- The elbow of a painting robot: it turns with the forearm and houses the three wrist motors.
- Datum: where elbow and forearm axes cross at right angles.
- Elbow drive: output face Ø120, 72 mm to one side, pilot Ø50, eight M10 threads on Ø82, one Ø8 dowel. Screws are tightened from inside. Cables enter through its middle. Its case does not turn with this part: Ø150 from 75 mm, Ø190 from 96 to 130 mm. At the elbow's zero the case's Ø8 dowel, on Ø168, stands tip to tip with a Ø8 pin in this part.
- Front: a motor plate at 112 mm, Ø246, pilot Ø216 x 2, eight M6 screws on Ø232, two Ø6 dowels.
- Motors and gearboxes, 60 mm square, reach back from it at radius 63, at 0°, 90° and 180°.
- Rear: a cover at 70 mm, six M5 screws.
- Opposite the elbow drive: a lid on a gasket at 114 mm, Ø130, four M5 screws on Ø116.
- Peak: 900 N·m about the elbow, 700 N·m sideways.
- Inside is purged with air at slight pressure. 100 a year.

The part is a room for three motors with a strong wall on one side. A sand casting in A356 gives that shape round one core, without tooling that a hundred a year could not repay.

The motors' corners reach 96 mm from the axis. A barrel of Ø220 with 6.5 mm walls has a 103.5 mm inner radius, so about 7 mm stay free.

The wall at the elbow drive is 20 mm thick under the screws. Eight M10 screws at about 27 kN hold 8 x 27,000 x 0.15 x 0.041 = 1,330 N·m by friction, above the 900 N·m peak; the dowel backs them up. Spot faces of Ø21 take washers on the soft metal.

Opposite lies a Ø104 opening. It just exceeds the Ø102 across those washers, so every screw is reached straight on before the motors go in.

Both ends are turned and both side faces milled. Flanges of Ø246 carry the threads outside the motors.

The part in build123d (millimetres):

```python
"""Elbow housing. Along the forearm's axis z; the elbow's axis is y."""

import math
from collections import namedtuple
from functools import cache
from build123d import *

ARM_SIDE = 130  # from the forearm's axis to the face that the elbow drive's case stands on
SLIP = 0.05  # added to the diameter of the guide dowels' holes
STOCK, DRAFT = 3, 1.5  # of sand castings
PITCH = {3: 0.5, 4: 0.7, 5: 0.8, 6: 1, 8: 1.25, 10: 1.5, 12: 1.75, 16: 2, 20: 2.5}
CLEAR = {3: 3.4, 4: 4.5, 5: 5.5, 6: 6.6, 8: 9, 10: 11, 12: 13.5, 16: 18}
Reducer = namedtuple("Reducer", "d body output bore pilot flange length offset pinion case_r case_screw case_step output_r output_screw output_angles output_pin case_pin zero")
ELBOW_REDUCER = Reducer(190, 150, 120, 44, 50, 34, 58, 64, 30, 84, 8, 45, 41, 10, range(0, 360, 45), 22.5, 67.5, 180)
PIN = 8
PIN_DEPTH = 10
CORNERS = (45, 135, 225, 315)
SEAT = 20  # walls that carry a reducer or a motor
ARM_WALL = 6.5
BARREL_R, BARREL_FLANGE_R, BARREL_SCREW_R, BARREL_Z, BARREL_FLAT = 110, 123, 116, (-70, 112), -68
ELBOW_SIDE = ARM_SIDE - ELBOW_REDUCER.length
ELBOW_LID, ELBOW_LID_SCREW_R = (130, 114, 3), 58  # diameter, from the axis, thickness


def polar(r, angle):
    return r * math.cos(math.radians(angle)), r * math.sin(math.radians(angle))


def circle_of(r, angles, x=0, y=0):
    return [(x + u, y + v) for u, v in (polar(r, a) for a in angles)]


def evenly(count, start=0):
    return [start + 360 * k / count for k in range(count)]


def grid_of(xs, ys):
    return [(x, y) for x in xs for y in ys]


def disc(d, z0, z1, at=((0, 0),), plane=Plane.XY, mode=Mode.ADD):
    with Locations(*[plane.location * Pos(x, y, (z0 + z1) / 2) for x, y in at]):
        Cylinder(d / 2, abs(z1 - z0), mode=mode)


def drill(d, z0, z1, at=((0, 0),), plane=Plane.XY):
    disc(d, z0, z1, at, plane, Mode.SUBTRACT)


def tap(m, z0, z1, at=((0, 0),), plane=Plane.XY):
    """Blind threads from z0 to z1, drilled two pitches deeper."""
    drill(m, z0, z1, at, plane)
    drill(m - PITCH[m], z1, z1 + math.copysign(2 * PITCH[m], z1 - z0), at, plane)


def ream(d, z0, z1, at, plane=Plane.XY):
    """Blind dowel holes from z0 to z1, with the drill's point below."""
    point = math.copysign(0.3 * d, z1 - z0)
    drill(d, z0, z1, at, plane)
    with Locations(*[plane.location * Pos(x, y, z1 + point / 2) for x, y in at]):
        Cone(*((d / 2, 0.1) if point > 0 else (0.1, d / 2)), abs(point), mode=Mode.SUBTRACT)


def block(x0, x1, y0, y1, z0, z1, mode=Mode.ADD, plane=Plane.XY):
    with Locations(plane.location * Pos((x0 + x1) / 2, (y0 + y1) / 2, (z0 + z1) / 2)):
        Box(abs(x1 - x0), abs(y1 - y0), abs(z1 - z0), mode=mode)


def boss(d, z0, z1, plane=Plane.XY, mode=Mode.ADD):
    """A drafted round pad that is d across at z1."""
    wide = d / 2 + abs(z1 - z0) * math.tan(math.radians(2 * DRAFT))
    with Locations(plane.location * Pos(0, 0, (z0 + z1) / 2)):
        Cone(*((wide, d / 2) if z1 > z0 else (d / 2, wide)), abs(z1 - z0), mode=mode)


def polygon(points, plane=Plane.XY, radii=None):
    """A sketch; radii rounds the corners that it numbers."""
    left = sum(a[0] * b[1] - a[1] * b[0] for a, b in zip(points, [*points[1:], points[0]])) > 0
    with BuildSketch(plane) as sketch:
        Polygon(*(points if left else points[::-1]), align=None)
        for k, r in (radii or {}).items():
            fillet(sketch.vertices().sort_by_distance((*points[k], 0))[0], r)
    return sketch.sketch


BARREL_HOLES = circle_of(BARREL_SCREW_R, evenly(8, 22.5))
GUIDE_DOWELS = circle_of(BARREL_SCREW_R, CORNERS[1::2])
REAR_HOLES = circle_of(BARREL_SCREW_R, (0, 60, 120, 180)) + grid_of((-50, 50), [BARREL_FLAT + 8])
ELBOW_LID_HOLES = circle_of(ELBOW_LID_SCREW_R, CORNERS)


def output_holes(reducer, turn=0):
    return circle_of(reducer.output_r, [a + turn for a in reducer.output_angles])


def output_pin(reducer):
    return circle_of(reducer.output_r, [reducer.output_pin])


def zero_pin(reducer):
    """In the moving link. At the axis' zero it stands tip to tip with the case's dowel, and a slotted gauge drops over both."""
    return circle_of(reducer.case_r, [reducer.case_pin - reducer.zero])


ELBOW_SEAT = Plane((0, -ELBOW_SIDE, 0), x_dir=(1, 0, 0), z_dir=(0, 1, 0))
ELBOW_HATCH = ELBOW_SEAT.offset(ELBOW_SIDE + ELBOW_LID[1])
ELBOW_FLAT = ELBOW_SEAT.offset(ELBOW_SIDE + BARREL_FLAT)


def drafted_ends(stock):
    """Trims the barrel to its length and stock, with draft from the parting at y = 0."""
    rear, front = BARREL_Z[0] - stock, BARREL_Z[1] + stock
    extrude(polygon([(-130, rear), (0, rear - 2.6), (130, rear), (130, front), (0, front + 2.6), (-130, front)], Plane.YZ), 200, both=True, mode=Mode.INTERSECT)


@cache
def elbow_core(prints=25):
    with BuildPart() as part:
        disc(2 * (BARREL_R - ARM_WALL), -300, 300)
        drafted_ends(prints)
        block(-200, 200, SEAT + 1 - ELBOW_SIDE, 100, -300, 300, Mode.INTERSECT)
    return part.part


@cache
def elbow_pattern():
    rear, front = BARREL_Z
    r, flange = BARREL_R, BARREL_FLANGE_R
    with BuildPart() as part:
        revolve(polygon([(0, rear - 9), (flange, rear - 9), (flange, rear + 11), (r, rear + 13), (r, front - 15), (flange, front - 13), (flange, front + 9), (0, front + 9)], Plane.XZ, {3: 3, 4: 3}))
        drafted_ends(2)
        extrude(polygon([(BARREL_FLAT, rear - 20), (BARREL_FLAT, front - 15), (-flange - 5, front - 13), (-flange - 5, rear - 20)], Plane.YZ), 200, both=True, mode=Mode.SUBTRACT)
        boss(ELBOW_REDUCER.output + 2, 10, -STOCK, ELBOW_SEAT)
        boss(ELBOW_LID[0], -35, STOCK, ELBOW_HATCH)
    return part.part


MOTOR_PLATE_PILOT = 2 * BARREL_R - 4

rear, front = BARREL_Z
with BuildPart() as part:
    add(elbow_pattern())
    add(elbow_core(), mode=Mode.SUBTRACT)
    block(-200, 200, -200, 200, rear, front, Mode.INTERSECT)
    drill(ELBOW_REDUCER.output + 10, -STOCK, 0, plane=ELBOW_SEAT)
    block(-100, 100, -75, 75, 0, 20, Mode.SUBTRACT, ELBOW_HATCH)
    drill(MOTOR_PLATE_PILOT, front - 3, front)
    drill(6, front - 17, front, BARREL_HOLES)
    drill(6 + SLIP, front - 17, front, GUIDE_DOWELS)
    drill(5, rear, rear + 14, REAR_HOLES[:-2])
    tap(5, rear, rear + 13, REAR_HOLES[-2:])
    drill(ELBOW_REDUCER.pilot, 0, SEAT + 2, plane=ELBOW_SEAT)
    drill(CLEAR[10], 0, SEAT, output_holes(ELBOW_REDUCER), ELBOW_SEAT)
    drill(21, SEAT, SEAT + 2, output_holes(ELBOW_REDUCER), ELBOW_SEAT)
    ream(PIN, 0, PIN_DEPTH, output_pin(ELBOW_REDUCER), ELBOW_SEAT)
    ream(PIN, 0, PIN_DEPTH, zero_pin(ELBOW_REDUCER), ELBOW_FLAT)
    drill(104, 0, -26, plane=ELBOW_HATCH)
    tap(5, 0, -10, ELBOW_LID_HOLES, ELBOW_HATCH)

result = part.part
```
